The air heater is an upright sheet duct, 110.2 × 148.2 mm inside, with six hairpin elements hanging in it. The blower's air enters through the floor, off to one side, and would heat unevenly. I want a plate across the duct that spreads it and also steadies the elements' lower ends.

Datum: the duct's axis at the plate's underside, x along the 110 mm side.
- Inlet: 74 mm below, about 90 × 85 mm, its middle at x = 6, y = -18.5 mm.
- Elements: sheath 8.5 mm, legs 50 mm apart along x, at y = ±11.5, ±34.5 and ±57.5 mm. Their middles lie alternately at x = -12 and +12 mm.
- The centres of their bends are 10 mm above the datum, so the bends pass through the plate.

The sheaths may reach 400 °C and then grow about 2.6 mm downward. The elements are drawn out upward for replacement. Flow is 2.2 m³/min; keep the pressure loss low. Quantity: 800 a year.

One perforated plate can do both jobs if its openings follow the elements. It is laser-cut from 1.21 mm stainless 304, which stands the heat of the sheaths and welds into the duct.

Each element's bend hangs in a slot 96 × 9.5 mm. Across the slot there is 0.5 mm on either side of the sheath, so the element cannot sway that way; downward nothing stops it growing, and upward it lifts out. All six slots have the same length and place in x, which covers both offsets of the elements.

Between them lie five more slots, 96 × 7.5 mm, with 3 mm webs. Together the eleven openings have about 8,900 mm², a little over half of the duct. The solid half makes the off-centre jet spread before it passes.

The bends take up some 750 mm² of that. The air then goes through at 2.2/60/0.00815 = 4.5 m/s, slow enough to cost little pressure.

CAD program (build123d, mm):

```python
"""Air baffle. Spreads the blower's jet over the duct; each element's bend hangs in a slot, free to grow but not to sway."""

import math
from build123d import *

G20 = 0.91
G18 = 1.21
DUCT_W = 112
DUCT_D = 150
BAFFLE_SLOT = (96, 9.5)
BAFFLE_WEB = 3
ELEMENTS, ELEMENT_PITCH, ELEMENT_SHIFT = 6, 23, 12
ADD = Mode.ADD
CUT = Mode.SUBTRACT


def corners(w, h, at=(0, 0)):
    return [(at[0] + i * w / 2, at[1] + j * h / 2) for i, j in ((-1, -1), (1, -1), (1, 1), (-1, 1))]


def oblong(w, h, r=0, at=(0, 0)):
    return [(u, v, r) for u, v in corners(w, h, at)]


def outline(points):
    """A sketch through corners (u, v) or (u, v, radius)."""
    runs = []
    for before, here, after in zip(points[-1:] + points[:-1], points, points[1:] + points[:1]):
        p = Vector(*here[:2])
        if len(here) > 2 and here[2]:
            a, b = (Vector(*before[:2]) - p).normalized(), (Vector(*after[:2]) - p).normalized()
            r, half = here[2], math.radians(a.get_angle(b)) / 2
            runs.append((p + a * (r / math.tan(half)), p + (a + b).normalized() * (r / math.sin(half) - r), p + b * (r / math.tan(half))))
        else:
            runs.append((p,))
    edges = []
    for run, following in zip(runs, runs[1:] + runs[:1]):
        if len(run) == 3:
            edges.append(Edge.make_three_point_arc(*run))
        if (following[0] - run[-1]).length > 1e-6:
            edges.append(Edge.make_line(run[-1], following[0]))
    return Face(Wire(edges))


def prism(points, start, end, along="Z", mode=ADD):
    """Extrudes a sketch along X (drawn in y, z), Y (in x, z) or Z (in x, y)."""
    plane, way = {"X": (Plane.YZ, (1, 0, 0)), "Y": (Plane.XZ, (0, 1, 0)), "Z": (Plane.XY, (0, 0, 1))}[along]
    extrude(Pos(Vector(way) * start) * (plane * outline(points)), end - start, dir=way, mode=mode)


ELEMENT_AT = [(ELEMENT_SHIFT if k % 2 else -ELEMENT_SHIFT, (k - (ELEMENTS - 1) / 2) * ELEMENT_PITCH) for k in range(ELEMENTS)]

length, width = BAFFLE_SLOT
between = ELEMENT_PITCH - width - 2 * BAFFLE_WEB
with BuildPart() as part:
    prism(oblong(DUCT_W - 2 * G20, DUCT_D - 2 * G20, 3), 0, G18)
    for _, y in ELEMENT_AT:
        prism(oblong(length, width, width / 2, (0, y)), 0, G18, mode=CUT)
    for _, y in ELEMENT_AT[1:]:
        prism(oblong(length, between, between / 2, (0, y - ELEMENT_PITCH / 2)), 0, G18, mode=CUT)

result = part.part
```
